This part sits above a quadcopter's flight board, carries its video recorder and transmitter, and anchors its canopy; with the canopy and camera that makes 18 g, or 18 N in a crash. Heights are from the tops of four posts, 18.03 mm from the centre on the x and y axes, which have pilot holes for 1.4 mm screws; round each post a silicone grommet, 4.6 mm across, carries the flight board, stands 0.4 mm above the post's top when free, and must be pressed down level with it; the recorder's four holes lie 14.14 mm out on the same axes, take 1.7 mm screws, and a card slot hangs 1.7 mm below its board. The canopy's inner faces meet the part at x 0, y ±22.3, height 2.4 mm, and its tail boss at x -21.6, y -2.7, height 9.7 mm, each with a 1.4 mm screw, the tail's driven from below; a 1.8 mm antenna cable passes at x -21.6, y 0.45, height 7.5 mm and needs holding, and 30,000 sets are built a year.

Nylon suits the job because thread-forming screws hold well in it and thin arms survive a knock. One moulding replaces separate canopy mounts and spacers under the recorder.

Two crossed arms, 3.4 mm wide and 1 mm thick, join the four posts. Round feet, 4.2 mm across, thicken them to 1.7 mm under the screws and press the grommets down. Four bosses about 4 mm across lift the recorder to 4.3 mm, which leaves its card slot 0.9 mm above the arms.

The arms run out sideways to two lugs, 2.8 mm thick, for the canopy's side screws. At the tail a hollow tower rises to 9.7 mm. Its bore lets the screw's head pass up to a 1.2 mm thick top, so the screw doesn't show from above.

Beside the tower, a fork with a 1.72 mm slot pinches the antenna cable by 0.08 mm. The mould parts flat through the arms; only the holes in the lugs need slides.

The model, in CadQuery:

```python
"""Stack bracket. Stands on the four posts, carries the recorder, and takes the canopy's three screws; the posts' tops are at z = 21.3"""

import math
import cadquery as cq

POST_R = 25.5 / math.sqrt(2)  # whoop board pattern, 25.5 square, turned 45 degrees
BOTTOM = (True, True, False)
DUCT_H = 6.2
SEAT_HOLE_D = 1.5
PIN_TOP = 21.3
PILOT_D = 1.1
FOOT_Z = 23.7
TAIL_X = -21.6
TAIL_Y = -2.7
TAIL_Z = 31
BRACKET_Z, BRACKET_T, BRACKET_W, BRACKET_FOOT_D = 22, 1, 3.4, 4.2
LUG_Y, LUG_T, LUG_D = 22.3, 2.8, 3
TOWER_D, TOWER_BORE, TOWER_TOP_T, TOWER_DRAFT = 4.4, 2.9, 1.2, 0.6
CRADLE_T, CRADLE_WALL, CRADLE_Y, CRADLE_Z, CRADLE_PINCH = 1.1, 0.9, 0.45, 28.8, 0.08  # a fork on the tower grips the video antenna
SPACER_R = 20 / math.sqrt(2)
SPACER_D = 3.9
SPACER_PILOT = 1.35
RECORDER_Z = 25.6
ANTENNA_D = 1.8


def posts(z, radius):
    """Four points on a circle at height z, starting on +x."""
    return cq.Workplane("XY", origin=(0, 0, z)).polarArray(radius, 0, 360, 4)


def tower(diameter, top):
    """A drafted round at the tail screw, from the posts' tops up."""
    return (
        cq.Workplane("XY", origin=(TAIL_X, TAIL_Y, PIN_TOP))
        .circle(diameter / 2)
        .extrude(top - PIN_TOP, taper=TOWER_DRAFT)
    )


tail, slot = cq.Vector(TAIL_X, TAIL_Y, 0), ANTENNA_D - CRADLE_PINCH
span = cq.Vector(-POST_R, 0, 0) - tail
middle = tail + span * 0.5
foot_h = BRACKET_Z + BRACKET_T - PIN_TOP

bracket = (
    cq.Workplane("XY", origin=(0, 0, BRACKET_Z))
    .box(2 * POST_R, BRACKET_W, BRACKET_T, centered=BOTTOM)
    .union(
        cq.Workplane("XY", origin=(0, 0, BRACKET_Z))
        .box(BRACKET_W, 2 * LUG_Y, BRACKET_T, centered=BOTTOM)
    )
    .union(posts(PIN_TOP, POST_R).circle(BRACKET_FOOT_D / 2).extrude(foot_h))
    .union(
        cq.Workplane("XY", origin=(middle.x, middle.y, PIN_TOP))
        .slot2D(span.Length + BRACKET_FOOT_D, BRACKET_FOOT_D, math.degrees(math.atan2(span.y, span.x)))
        .extrude(foot_h)
    )
    .cut(posts(PIN_TOP, POST_R).circle(SEAT_HOLE_D / 2).extrude(DUCT_H))
)

spacer = cq.Solid.makeCone(SPACER_D / 2 + 0.1, SPACER_D / 2, RECORDER_Z - BRACKET_Z)
bracket = (
    bracket
    .union(posts(BRACKET_Z, SPACER_R).eachpoint(lambda loc: spacer.moved(loc), True))
    .cut(posts(BRACKET_Z, SPACER_R).circle(SPACER_PILOT / 2).extrude(DUCT_H))
)

# lugs for the side screws
lug = (
    cq.Workplane("XZ", origin=(0, LUG_Y, 0))
    .moveTo(-LUG_D / 2, BRACKET_Z)
    .lineTo(LUG_D / 2, BRACKET_Z)
    .lineTo(LUG_D / 2, FOOT_Z)
    .threePointArc((0, FOOT_Z + LUG_D / 2), (-LUG_D / 2, FOOT_Z))
    .close()
    .moveTo(0, FOOT_Z)
    .circle(PILOT_D / 2)
    .extrude(LUG_T)
)
bracket = bracket.union(lug).union(lug.mirror("XZ"))

# tower for the tail screw, and the antenna's fork
fork = (
    cq.Workplane("XY", origin=(TAIL_X, CRADLE_Y, PIN_TOP))
    .rect(CRADLE_T + 0.1, slot + 2 * CRADLE_WALL + 0.2)
    .extrude(CRADLE_Z + slot - PIN_TOP, taper=TOWER_DRAFT)
)
fork_top = (TAIL_X, CRADLE_Y, CRADLE_Z + slot)
antenna = (
    cq.Workplane("YZ", origin=fork_top)
    .slot2D(3 * slot + 0.5, slot, 90)
    .extrude(CRADLE_T, both=True)
)
lead_in = (
    cq.Workplane("YZ", origin=fork_top)
    .polygon(4, slot * 0.9 * math.sqrt(2))
    .extrude(CRADLE_T, both=True)
)
result = (
    bracket
    .union(fork)
    .cut(antenna)
    .cut(lead_in)
    .union(tower(TOWER_D, TAIL_Z))
    .cut(tower(TOWER_BORE, TAIL_Z - TOWER_TOP_T))
    .cut(tower(SEAT_HOLE_D + 0.2, TAIL_Z))
)
```
